A robot's wrist casting, of aluminium A356 with a yield of about 165 MPa, is held to its joint by eight M4 cap screws on a 46 mm circle. They are tightened to 4.6 N m, since the joint must pass 96 N m by friction. Their heads would sink into the casting, so something is needed under them. It lies on the flat floor of a round recess of 27.2 mm radius, and the middle must stay free to a radius of 18 mm for a pair of bevel gears, which run in grease. Height is short: 3 mm at most. The first screw stands at 22.5°. One goes into each of 300 robots a year.

Each screw pulls with about 4.6 / (0.2 × 0.004) = 5,750 N. Eight of them hold 8 × 5,750 × 0.15 × 0.023 = 159 N m by friction, enough for 96. But a 7 mm head over a 4.5 mm hole has only 22.6 mm² of seat, which is 254 MPa and far over the casting's yield.

Loose washers don't fit: a 9 mm washer at 23 mm radius reaches 27.5 mm, past the recess wall. One common ring does, 54 mm outside and 38 mm inside, with eight 4.5 mm holes.

It is 2 mm of C45 steel. The load spreads through it to about 64 mm² under each head, or 90 MPa. It also goes in as one piece, which matters in a deep recess. The shape is flat, so it is laser cut, tumbled and blackened.

CAD program (CadQuery, mm):

```python
"""Load ring. Spreads the load of the wrist's screws over the casting."""

import cadquery as cq

CLEAR = {3: 3.4, 4: 4.5, 5: 5.5, 6: 6.6, 8: 9, 10: 11, 16: 18}

LOAD_RING_T = 2
BEVEL_ROOM = 27.2

result = (
    cq.Workplane("XY")
    .circle(BEVEL_ROOM - 0.2)
    .circle(38 / 2)
    .extrude(LOAD_RING_T)
    .cut(
        cq.Workplane("XY")
        .polarArray(46 / 2, 22.5, 360, 8)
        .circle(CLEAR[4] / 2)
        .extrude(LOAD_RING_T)
    )
)
```
